- The outer half of a toy robot's right leg and boot, split lengthwise. White, rigid.
- Datum: the seam plane, the toy's fore-and-aft middle (forward positive), and the floor.
- Inner half: 2 mm dowel holes at (forward, up) 3.6, 23.5; 7.6, 13.6; and -11, 13. A 2.2 x 8 screw enters from it at 0, 30.2 and reaches 6.4 mm past the seam.
- A trim panel hangs on the first two dowels by a 1.8 mm web in the seam, and shows through the boot's front, 9 mm wide, from about 18 to 31 up.
- Torso: a 12.9 mm ball seat at height 54.3, and sockets for a 6 mm fore-and-aft bar at 59.5, 9.7 mm each way.
- Sole: top edge at 6.4, 22 mm wide and 42 mm long, with a 1.8 mm wall. Wheels at -8 and 13 reach up to 9 and are 5.4 mm wide. Their axles, 2 x 10 mm pins at 4.5 up, lie across the sole in slots open at the top, and the boot's underside keeps them in.
- Abuse: 67 N sideways at 3.6 up.
- 100,000 a year.

Sideways bending of the slim thigh decides the section. It is 9.8 mm across, and 67 N acts 47 mm below its top. With a 3.3 mm wall the closed leg sees 34 MPa; with the boot's 2 mm it would see 39, too close to the yield of ABS. The bend's neutral plane lies in the seam, so the solvent bond there carries only shear. The line round the knee is rounded and just 0.15 mm deep, so that no crack starts from it.

Half of the hip ball, bar, thigh and boot is one moulding, drawn square to the seam. This half carries the three dowels, 1.9 mm across. Two of them start 0.95 mm back from the seam, which leaves room for the panel's web, and are longer to reach through it. The screw boss is 4.8 mm across, with a cored hole 7.4 mm deep.

A spigot under the boot fits inside the sole, and the gate sits there, out of sight.

The model, in FreeCAD:

```python
"""Right outer leg."""

import math

import FreeCAD as App
import Part
from FreeCAD import Vector

DRAFT, RIB_DRAFT, SHUT_OFF = 1.5, 0.7, 3.2  # degrees on skins, on ribs and on windows
PLAY = 0.1
BOND = 0.05
LINE_R = 0.35
LEAD_IN = 0.3
SCREW_L = 8
PILOT_D = 1.75
BOSS_D = 4.8
WELL_FLOOR = 1.6
DOWEL_D = 2
DOWEL_L = 3.5
DOWEL_STEM_D = 2.7
HIP_Z = 54.3
HIP_R = 6.4
KNEE_R = 4.9
KNEE_Z = 40.6
KNEE_LINE_Z = 42.8
SHIN_R = 6.4
THIGH_Z, HIP_TUCK = 50.3, 28  # the ball rounds in more tightly from so many degrees under its middle, and steps down to the thigh there
KNEE_LINE = (0.5, 0.15)  # radius and depth
THIGH_WALL = 3.3  # thicker than the boot's, for a pull from the side
HIP_BAR_Z, HIP_BAR_R, HIP_BAR_L = 59.5, 3, 9.5
SOLE_Z, SOLE_TOP, BOOT_TOP, BOOT_LINE_Z, BOOT_WALL = 0.8, 6.4, 37, 30, 2
BOOT = ((SOLE_TOP, 11, -21, 21.2, 2.4), (10.5, 11, -20, 20.7, 2.4), (13.7, 10.9, -18.8, 19.6, 2.3), (16.4, 10.8, -17.5, 17.6, 2.3),
        (18.3, 10.7, -16.5, 15, 2.2), (20, 10.6, -15.6, 12.1, 2.1), (23, 10.4, -13.9, 10.4, 2), (26.5, 10, -12, 9.9, 2),
        (BOOT_LINE_Z, 9.5, -10.3, 9.4, 2), (33.6, 8.6, -8.8, 8.6, 2), (BOOT_TOP, 7.1, -7.3, 7.2, 2))
SOLE_WALL, LEG_SCREW_Z = 1.8, 30.2
SHIN_PANEL = ((7.2, 31.2), (8, 22), (10.3, 17.8), (14.2, 15.7), (18.5, 21.6), (16, 31.2))  # side view
SHIN_PANEL_W = 9
SHIN_WEB_T = 1.8
LEG_DOWELS = ((3.6, 23.5), (7.6, 13.6), (-11, 13))  # the first two carry the shin panel
WHEEL_D = 9
WHEEL_W = 5.4
AXLE_D = 2
AXLES = (-8, 13)
AXLE_Z = WHEEL_D / 2
BOOT_FLOOR_Z = AXLE_Z + AXLE_D / 2 + BOND


def slope(angle):
    return math.tan(math.radians(angle))


def pin(tip, root, d):
    """A round boss or core pin: d across at its tip, drafted toward its root."""
    way = root - tip
    return Part.makeCone(d / 2, d / 2 + way.Length * slope(RIB_DRAFT), way.Length, tip, way)


def wire_along(points, r):
    """A round wire through points: laid on a skin it is a bead, taken from it a panel line."""
    curve = Part.BSplineCurve()
    curve.interpolate(points)
    path = curve.toShape()
    start = path.FirstParameter
    ring = Part.makeCircle(r, path.valueAt(start), path.tangentAt(start))
    return Part.Wire([path]).makePipeShell([Part.Wire([ring])], True, False)


def pilot_hole(mouth, way, depth):
    """A cored hole for a tapping screw, with its lead-in."""
    r = PILOT_D / 2
    lead = Part.makeCone(r + LEAD_IN, r, LEAD_IN, mouth, way)
    core = Part.makeCone(r, r - depth * slope(RIB_DRAFT), depth - LEAD_IN, mouth + way * LEAD_IN, way)
    return lead.fuse(core)


def dowel(root, way, d, length):
    """A moulded locating pin with a lead-in."""
    tip = d / 2 - length * slope(RIB_DRAFT)
    stem = Part.makeCone(d / 2, tip, length - LEAD_IN, root, way)
    lead = Part.makeCone(tip, tip - LEAD_IN, LEAD_IN, root + way * (length - LEAD_IN), way)
    return stem.fuse(lead)


def above(z, angle):
    """A block on the plane that crosses the seam at z and rises by angle toward +x."""
    block = Part.makeBox(100, 100, 100, Vector(-50, -50, 0))
    block.Placement = App.Placement(Vector(0, 0, z), App.Rotation(Vector(0, 1, 0), -angle)) * block.Placement
    return block


def clamped_spline(points, knots, start, end):
    """The cubic spline that passes points at knots, with start and end as its end derivatives."""
    last = len(points) - 1
    steps = [b - a for a, b in zip(knots, knots[1:])]
    chords = [(b - a) * (1 / h) for a, b, h in zip(points, points[1:], steps)]
    # Derivatives at the points, from a tridiagonal system
    slopes, ratios = [start], [0.0]
    for i in range(1, last):
        before, after = steps[i - 1], steps[i]
        pivot = 2 * (before + after) - after * ratios[-1]
        slopes.append(((chords[i - 1] * after + chords[i] * before) * 3 - slopes[-1] * after) * (1 / pivot))
        ratios.append(before / pivot)
    slopes.append(end)
    for i in range(last - 1, 0, -1):
        slopes[i] = slopes[i] - slopes[i + 1] * ratios[i]
    poles = [points[0], points[0] + start * (steps[0] / 3)]
    for i in range(1, last):
        a = points[i] + slopes[i] * (steps[i] / 3)
        b = points[i + 1] - slopes[i + 1] * (steps[i] / 3)
        poles.append(a - (b - a) * (steps[i - 1] / steps[i]))
    poles += [points[-1] - end * (steps[-1] / 3), points[-1]]
    curve = Part.BSplineCurve()
    curve.buildFromPolesMultsKnots(poles, [4] + [1] * (last - 1) + [4], knots, False, 3)
    return curve


def boot_edge(z, half, heel, toe, full):
    """The +x half of the boot's section, from heel to toe."""
    angles = [-72.0, -52.0, -32.0, -14.0, 0.0, 14.0, 32.0, 52.0, 72.0]
    middle, long = (heel + toe) / 2, (toe - heel) / 2
    points = [Vector(0, heel, z)]
    for angle in angles:
        c, s = math.cos(math.radians(angle)), math.sin(math.radians(angle))
        reach = (abs(c) ** full + abs(s) ** full) ** (-1 / full)
        points.append(Vector(half * reach * c, middle + long * reach * s, z))
    points.append(Vector(0, toe, z))
    lean = slope(DRAFT)
    return clamped_spline(points, [-90.0, *angles, 90.0], Vector(half, half * lean, 0) * (math.pi / 180),
                          Vector(-half, half * lean, 0) * (math.pi / 180)).toShape()


def boot_section(z, half, heel, toe, full):
    return Part.Wire([boot_edge(z, half, heel, toe, full), Part.makeLine(Vector(0, toe, z), Vector(0, heel, z))])


def footprint(z, inset):
    _, half, heel, toe, full = BOOT[0]
    return boot_section(z, half - inset, heel + inset, toe - inset, full)


def boot_skin(inset=0.0):
    """The +x half of the boot, inset under its skin."""
    rows = []
    for k, (z, half, heel, toe, full) in enumerate(BOOT):
        a, b = BOOT[max(k - 1, 0)], BOOT[min(k + 1, len(BOOT) - 1)]
        side, back, front = (inset * math.hypot(1, (b[i] - a[i]) / (b[0] - a[0])) for i in (1, 2, 3))
        rows.append(boot_section(z, half - side, heel + back, toe - front, full))
    return Part.makeLoft(rows, True, False, False, 8)


def thigh(inset=0.0):
    """The +x half of hip ball, thigh, knee and the cone on the boot; inset is measured at the boot, and the wall grows from there."""
    r, knee = (outside - inset * THIGH_WALL / BOOT_WALL for outside in (HIP_R, KNEE_R))
    foot = SHIN_R - inset
    tuck = math.radians(HIP_TUCK)
    if inset:
        shin = [(0, BOOT_TOP - 4), (foot - 0.5, BOOT_TOP - 4), (knee, KNEE_Z - inset)]
    else:
        shin = [(0, BOOT_TOP - 1), (foot - 0.4, BOOT_TOP - 1), (foot - 0.4, BOOT_TOP + 0.4), (foot, BOOT_TOP + 0.6), (foot - 0.45, BOOT_TOP + 2.1), (knee, KNEE_Z)]
    top = Vector(0, 0, HIP_Z + r)
    hip = Vector(0, r * math.cos(tuck), HIP_Z - r * math.sin(tuck))
    end = Vector(0, knee, THIGH_Z + inset / 2)
    outline = Part.makePolygon([top, *(Vector(0, y, z) for y, z in shin), end])
    dome = Part.Arc(top, Vector(0, r, HIP_Z), hip).toShape()
    # The arc under the ball goes on along the ball's tangent
    tangent = Vector(0, -math.sin(tuck), -math.cos(tuck))
    length = (end - hip).Length
    chord = (end - hip) * (1 / length)
    middle = hip + (tangent + chord) * (length / (2 * (1 + tangent.dot(chord))))
    step = Part.Arc(end, middle, hip).toShape()
    profile = Part.Face(Part.Wire([*outline.Edges, step, dome]))
    if not inset:
        # The knee's line is shallow and round, so that no crack starts from it
        line_r, deep = KNEE_LINE
        ring = Part.makeCircle(line_r, Vector(0, knee + line_r - deep, KNEE_LINE_Z), Vector(1, 0, 0))
        profile = profile.cut(Part.Face(Part.Wire([ring]))).Faces[0]
    return profile.revolve(Vector(0, 0, 0), Vector(0, 0, -1), 180)


def leg_room(wall):
    """What lies more than wall under the outside of a leg half."""
    room = boot_skin(wall).common(above(BOOT_FLOOR_Z + wall + 0.5, DRAFT))
    room = room.cut(above(BOOT_TOP - wall, -DRAFT))
    return room.fuse(thigh(wall)).removeSplitter()


def side_prism(points, x, out=0.0):
    """A convex side view (y, z), counterclockwise, drawn out from the seam to x, grown by out and drafted."""
    corners = [Vector(0, y, z) for y, z in points]
    sections = []
    for at, grow in ((0, out), (x, out - x * slope(SHUT_OFF))):
        section = []
        for k, corner in enumerate(corners):
            a = (corner - corners[k - 1]).cross(Vector(1, 0, 0)).normalize()
            b = (corners[(k + 1) % len(corners)] - corner).cross(Vector(1, 0, 0)).normalize()
            section.append(corner + (a + b) * (grow / (1 + a.dot(b))) + Vector(at, 0, 0))
        sections.append(Part.makePolygon([*section, section[0]]))
    return Part.makeLoft(sections, True, True)


def shin_window():
    top, _, _, end, outer, corner = SHIN_PANEL
    return side_prism(((4, top[1]), (4, 20), (end[0] - 2, end[1] - 2.7), outer, corner), SHIN_PANEL_W / 2 + PLAY, PLAY)


def wheel_wells():
    long, wide = WHEEL_D / 2 + 0.6, WHEEL_W / 2 + 0.5
    return [side_prism(((y - long, SOLE_Z), (y + long, SOLE_Z), (y + long, WHEEL_D), (y - long, WHEEL_D)), wide) for y in AXLES]


def leg_shell():
    """What all four leg halves share, as the half at +x."""
    shell = boot_skin().common(above(SOLE_TOP + BOND, RIB_DRAFT))
    shell = shell.cut(above(BOOT_TOP - 0.01, -DRAFT))
    line = boot_edge(*next(row for row in BOOT if row[0] == BOOT_LINE_Z)).discretize(13)
    shell = shell.cut(wire_along([Vector(-line[1].x, line[1].y, BOOT_LINE_Z), *line, Vector(-line[-2].x, line[-2].y, BOOT_LINE_Z)], LINE_R - 0.07))
    shell = shell.fuse(thigh()).removeSplitter()
    # The bar that the torso's sockets hold, and the spigot for the sole
    r = HIP_BAR_R - 0.05
    bar = [Vector(0, y, HIP_BAR_Z + z) for y, z in ((-HIP_BAR_L, 0), (HIP_BAR_L, 0), (HIP_BAR_L, r - 0.5), (HIP_BAR_L - 0.5, r),
                                                    (0.5 - HIP_BAR_L, r), (-HIP_BAR_L, r - 0.5))]
    bar = Part.Face(Part.makePolygon([*bar, bar[0]])).revolve(Vector(0, 0, HIP_BAR_Z), Vector(0, 1, 0), 180)
    shell = shell.fuse(bar).removeSplitter()
    spigot = Part.makeLoft([footprint(BOOT_FLOOR_Z - 0.2, SOLE_WALL + 0.3), footprint(SOLE_TOP + 0.4, SOLE_WALL)], True, True)
    shell = shell.fuse(spigot).removeSplitter()
    shell = shell.common(above(BOOT_FLOOR_Z, RIB_DRAFT))
    shell = shell.cut(leg_room(BOOT_WALL))
    for opening in (shin_window(), *wheel_wells()):
        shell = shell.cut(opening)
    return shell.removeSplitter()


def leg_posts(d):
    """Dowel posts; the two that carry the shin panel stop short of the seam."""
    posts = []
    for k, (y, z) in enumerate(LEG_DOWELS):
        posts.append(pin(Vector(SHIN_WEB_T / 2 + BOND if k < 2 else 0, y, z), Vector(12, y, z), d))
    return posts


def make_right_outer_leg():
    screw = (Vector(0, 0, LEG_SCREW_Z), Vector(12, 0, LEG_SCREW_Z))
    inside = pin(*screw, BOSS_D).multiFuse(leg_posts(DOWEL_STEM_D))
    inside = inside.common(leg_room(BOOT_WALL / 2))
    leg = leg_shell().fuse(inside).removeSplitter()
    dowels = []
    for k, (y, z) in enumerate(LEG_DOWELS):
        web = SHIN_WEB_T / 2 + BOND if k < 2 else 0
        dowels.append(dowel(Vector(web, y, z), Vector(-1, 0, 0), DOWEL_D - 2 * BOND, DOWEL_L + 2 * web))
    leg = leg.multiFuse(dowels).removeSplitter()
    return leg.cut(pilot_hole(screw[0], Vector(1, 0, 0), SCREW_L - WELL_FLOOR + 1)).removeSplitter()


result = make_right_outer_leg()
Part.show(result)
```
